Design the root fitting that joins a drone's arm tube to its fold hinge; 1,200 a year. The pivot axis is the datum, x outward, z up.

The fitting swings in an 18.2 mm slot between two cheeks, on two flanged plain bushes: 8 outside, 7 long in the bore, flange 12 x 1. Disc springs on the pivot bolt act as a brake and press the fitting against one cheek with 1.3 kN. The tube, 25 outside, lies at z = 11. Flying, the fitting stops against the cheeks' front faces at x = 8.5, from z = 6 upward. A sprung 6 mm cross bar at x = -21, z = 2 must wedge it there from above, with 2 mm of spare travel outward, and be pushed back up to 5.5 mm inward as the arm is raised.

The arm folds 90° down, where a 5 mm cross pin at (1.5, 20.8) stops it. A floor plate ends at x = -4, its top at z = -8. Two 3.5 mm leads and one of 1.6 mm pass through. The rotor, at x = 467, pulls up with 70 N.

Thrust makes 33 N m, and the stop faces reach 21.6 mm above the pivot, so the shoulder bears at least 1.5 kN. I use 7075-T6, turned for the sleeve and milled for the tongue.

The sleeve is 28 mm across, and its inner end is the stop shoulder. The tube is bonded over 36 mm in a 25.1 mm bore, with a 3 mm cross pin to set its angle.

The tongue is 16 mm wide; with two 1 mm bush flanges it leaves 0.2 mm of play. A 9 mm channel splits it into two ears for the leads. The channel runs round a boss of 6.5 mm radius at the pivot, which carries side force from ear to ear.

Behind the pivot both ears end in heels sloping 6°, shallow enough that the bar wedges and stays. A curved ramp under each heel pushes the bar back as the arm comes up. Folded, the same heels meet the stop pin.

The part in CadQuery (millimetres):

```python
"""Arm socket."""

from math import cos, hypot, radians, sin, sqrt
import cadquery as cq

LEAD_IN = 0.4
PLATE_GAP = 38
ARM_D = 25
PIVOT_H = 8
AXIS_H = PLATE_GAP / 2 - PIVOT_H
STOP_X = 8.5
TONGUE_W, EAR_R, TONGUE_BOSS_R, TONGUE_BLEND = 16, 15, 6.5, 3.2
CHANNEL_W, CHANNEL_CORNER, CHANNEL_SAW_D, CHANNEL_ARC = 9, 4, 45, 120
PIVOT_BUSH_D = 8
SLEEVE_D, SLEEVE_END, SLEEVE_SEAT = 28, 49, 13
CROSS_X = 34
CROSS_PIN_D = 3
PASSAGE_D, PASSAGE_END, BOND_GAP = 12, 8, 0.1
BELLY_Z = AXIS_H - SLEEVE_D / 2
LOCK_X = -21
LOCK_H = 2
LOCK_D = 6
HEEL_L, HEEL_SLOPE, HEEL_TIP, HEEL_RAMP_X, HEEL_RAMP_R = 23, 6, 1, -15, 25
HEEL_FACE = LOCK_H * cos(radians(HEEL_SLOPE)) - LOCK_X * sin(radians(HEEL_SLOPE)) - LOCK_D / 2


def polar(r, angle, side=0):
    a = radians(angle)
    return r * cos(a) - side * sin(a), r * sin(a) + side * cos(a)


def side_plane(y=0):
    """A plane across the hinge axis, with x along the arm and z up; its normal is -y."""
    return cq.Workplane("XZ", origin=(0, y, 0))


def arm_rod(d, start):
    """A round bar on the arm's axis, from start to the sleeve's end."""
    return cq.Workplane("YZ", origin=(start, 0, AXIS_H)).circle(d / 2).extrude(SLEEVE_END - start)


def tongue():
    """The ear with its heel and the pivot's boss. The curved ramp under the heel pushes the lock back as the arm is raised."""
    root = polar(-sqrt(EAR_R**2 - HEEL_FACE**2), HEEL_SLOPE, HEEL_FACE)
    tip, foot = polar(-HEEL_L, HEEL_SLOPE, HEEL_FACE - HEEL_TIP), (HEEL_RAMP_X, -TONGUE_BOSS_R)
    belly = (sqrt(TONGUE_BOSS_R**2 - BELLY_Z**2), BELLY_Z)

    # middle of the ramp, which bulges down and away from the pivot
    dx, dz = tip[0] - foot[0], tip[1] - foot[1]
    chord = hypot(dx, dz)
    sag = HEEL_RAMP_R - sqrt(HEEL_RAMP_R**2 - (chord / 2) ** 2)
    ramp = ((foot[0] + tip[0]) / 2 - sag * dz / chord, (foot[1] + tip[1]) / 2 + sag * dx / chord)

    blend_x, blend_z = polar(TONGUE_BLEND, -45)
    blended = [root, foot, belly]
    return (
        side_plane(TONGUE_W / 2)
        .moveTo(*polar(-HEEL_L, HEEL_SLOPE, HEEL_FACE))
        .lineTo(*tip)
        .threePointArc(ramp, foot)
        .lineTo(0, -TONGUE_BOSS_R)
        .threePointArc(polar(TONGUE_BOSS_R, -60), belly)
        .lineTo(STOP_X, BELLY_Z)
        .lineTo(STOP_X, EAR_R + TONGUE_BLEND)
        .threePointArc(
            (STOP_X - TONGUE_BLEND + blend_x, EAR_R + TONGUE_BLEND + blend_z),
            (STOP_X - TONGUE_BLEND, EAR_R),
        )
        .lineTo(0, EAR_R)
        .threePointArc(polar(EAR_R, 135), root)
        .close()
        .moveTo(0, 0)
        .circle(PIVOT_BUSH_D / 2)
        .extrude(TONGUE_W)
        .edges("|Y")
        .filter(lambda e: any(hypot(e.Center().x - p[0], e.Center().z - p[1]) < 0.01 for p in blended))
        .fillet(TONGUE_BLEND)
        .edges("%CIRCLE")
        .filter(lambda e: abs(e.radius() - PIVOT_BUSH_D / 2) < 1e-4)
        .chamfer(LEAD_IN)
    )


# the cable channel runs round the boss, which carries the brake's force from ear to ear
saw_r = TONGUE_BOSS_R + CHANNEL_SAW_D / 2
outer_r = TONGUE_BOSS_R + CHANNEL_SAW_D
first, last = 180 - CHANNEL_ARC / 2, 180 + CHANNEL_ARC / 2
channel = (
    side_plane(CHANNEL_W / 2)
    .moveTo(*polar(TONGUE_BOSS_R, first))
    .threePointArc((-TONGUE_BOSS_R, 0), polar(TONGUE_BOSS_R, last))
    .threePointArc(polar(saw_r, last, CHANNEL_SAW_D / 2), polar(outer_r, last))
    .threePointArc((-outer_r, 0), polar(outer_r, first))
    .threePointArc(polar(saw_r, first, -CHANNEL_SAW_D / 2), polar(TONGUE_BOSS_R, first))
    .close()
    .extrude(CHANNEL_W)
)
channel_end = (
    cq.Workplane(origin=(STOP_X - EAR_R / 2, 0, TONGUE_BOSS_R + SLEEVE_D / 2))
    .box(EAR_R, CHANNEL_W, SLEEVE_D)
    .edges("|X")
    .fillet(CHANNEL_CORNER)
)
cross_hole = side_plane(SLEEVE_D).center(CROSS_X, AXIS_H).circle(CROSS_PIN_D / 2).extrude(2 * SLEEVE_D)

result = (
    tongue()
    .cut(channel)
    .cut(channel_end)
    .union(arm_rod(SLEEVE_D, STOP_X))
    .cut(arm_rod(ARM_D + BOND_GAP, SLEEVE_SEAT))
    .cut(arm_rod(PASSAGE_D, PASSAGE_END))
    .faces(">X")
    .edges()
    .chamfer(LEAD_IN)
    .cut(cross_hole)
)
```
